A lamp arm swivels on a steel pin, 12.7 mm in diameter and 36 mm long, under a 14 mm shoulder. We need the bearing between that pin and an aluminium clamp. The clamp has a round socket 16 mm in diameter and 35 mm deep, with a 4 mm cross hole in its wall, 30 mm below the top face. The arm weighs about 20 N and tips the pin with up to 14 Nm. It is turned by hand, dry and indoors, and the pin gets lifted out now and then; the bearing must stay behind without tools or glue. We need 20,000 a year.

Slow, dry turning under a tipping load suits a nylon sleeve, so I mould it in PA6: 16 mm outside, 34 mm long, with a wall of 1.55 mm. The bore is drilled to 12.9 mm, because 0.2 mm of play over 36 mm already lets the arm lean 0.3 degrees. A 2 mm flange, 19 mm across, carries the pin's shoulder and keeps steel off the casting.

To hold it in, two slits free a tongue 14 mm long at the lower end, with a 0.6 mm barb that snaps into the cross hole. The barb's crest begins 8.7 mm from the tongue's root, and its corners must move in 0.69 mm to pass the round socket, so pushing it in strains the nylon by 1.5 x 1.55 x 0.69 / 8.7² = 2.1%, which PA6 takes. With the pin in place the tongue has no more than 0.2 mm to bend inward, so the barb can't let go under load.

The model, in CadQuery:

```python
"""Socket bush."""

import cadquery as cq

SOCKET_D = 16
BUSH_BORE, BUSH_LONG, BUSH_FLANGE_D, BUSH_FLANGE = 12.9, 34, 19, 2
BARB = 0.6
BARB_WIDE = 2.4
BARB_AT = 30
TONGUE = 14


def bush_slits():
    """They free the tongue that carries the barb."""
    return (
        cq.Workplane("XZ", origin=(0, SOCKET_D / 2, 0))
        .pushPoints([(-2.6, -BUSH_LONG), (2.6, -BUSH_LONG)])
        .rect(1.4, 2 * TONGUE)
        .extrude(SOCKET_D / 2 - 2, taper=1.5)
    )


flange = (
    cq.Workplane("XY")
    .circle(BUSH_FLANGE_D / 2)
    .extrude(BUSH_FLANGE)
    .faces(">Z")
    .edges()
    .fillet(0.8)
)
sleeve = (
    cq.Workplane("XY")
    .circle(SOCKET_D / 2)
    .extrude(-BUSH_LONG)
    .faces("<Z")
    .edges()
    .chamfer(0.5)
)
barb = (
    cq.Workplane("YZ", origin=(0, SOCKET_D / 2, -BARB_AT))
    .polyline([(-0.5, -1.4), (-0.1, -1.4), (BARB, 0.8), (BARB, 1.3), (-0.5, 1.3)])
    .close()
    .extrude(BARB_WIDE / 2, both=True)
)

bush = (
    flange.union(sleeve)
    .union(barb)
    .faces(">Z")
    .workplane(origin=(0, 0, 0))
    .hole(BUSH_BORE)
    .cut(bush_slits())
)

result = bush
```
